When a survey drone travels on its trailer, straps pass over its arms just outside the hub. The arms are thin tubes, and a strap must not score or dent them. Design the guard that stays on each arm.

- Arm: 25 mm outside diameter, 1 mm wall, rising outward by 4.5°. It may not be drilled here.
- Strap: 25 mm wide, over the top of the arm and down both sides, pulling with 200 N.
- Along the arm, the hub's plates reach 235 mm from the aircraft's centre; the guard starts outside that.
- It must not creep along the arm or turn, and must come off for service once the arm's inner end is free.
- Sun, dew and dust.
- 400 a year.

A slit sleeve grips the tube without a hole in it. It is 34 mm long, so a 25 mm strap lies fully on it, and its 1.5 mm wall keeps the webbing off the metal.

The clamping lug hangs below the tube, between the two runs of the strap. It is 9 mm wide, 20 mm long and reaches 22 mm down from the arm's axis. One M3 screw crosses it 18 mm below the axis. The 1.2 mm slit can take up nearly 0.4 mm of diameter as it closes, which covers the scatter of the tube and of a printed bore.

PA12 is tough and flexes enough to close. Printed from powder, sleeve and lug come out in one piece without supports, and 400 small parts a year need no mould. The outer edges have 0.4 mm chamfers, so that they don't cut the strap.

The model, in CadQuery:

```python
"""Arm sleeve. z runs outward along the arm's axis, from the sleeve's inner end, 237 mm from the aircraft's centre; +x, where the lug hangs, is down."""

import cadquery as cq

M3_FREE = 3.4
ARM_D = 25
SLEEVE_D = 28
SLEEVE_LONG = 34
SLEEVE_LUG = (20, 9, 22)
SLEEVE_SCREW = 18
TEE_SLIT = 1.2

SLEEVE_BOLT = cq.Workplane("XZ", origin=(SLEEVE_SCREW, 0, SLEEVE_LONG / 2))

long, wide, down = SLEEVE_LUG
lug = (
    cq.Workplane("XY", origin=(down / 2, 0, SLEEVE_LONG / 2))
    .box(down, wide, long)
    .edges("|Z")
    .fillet(2)
)
bore = cq.Workplane("XY").circle(ARM_D / 2).extrude(SLEEVE_LONG)
slit = cq.Workplane("XY", origin=(down, 0, SLEEVE_LONG / 2)).box(down, TEE_SLIT, SLEEVE_LONG)
bolt = SLEEVE_BOLT.circle(M3_FREE / 2).extrude(wide, both=True)

sleeve = (
    cq.Workplane("XY")
    .circle(SLEEVE_D / 2)
    .extrude(SLEEVE_LONG)
    .edges("%CIRCLE")
    .chamfer(0.4)
    .union(lug)
    .cut(bore)
    .cut(slit)
    .cut(bolt)
)

result = sleeve
```
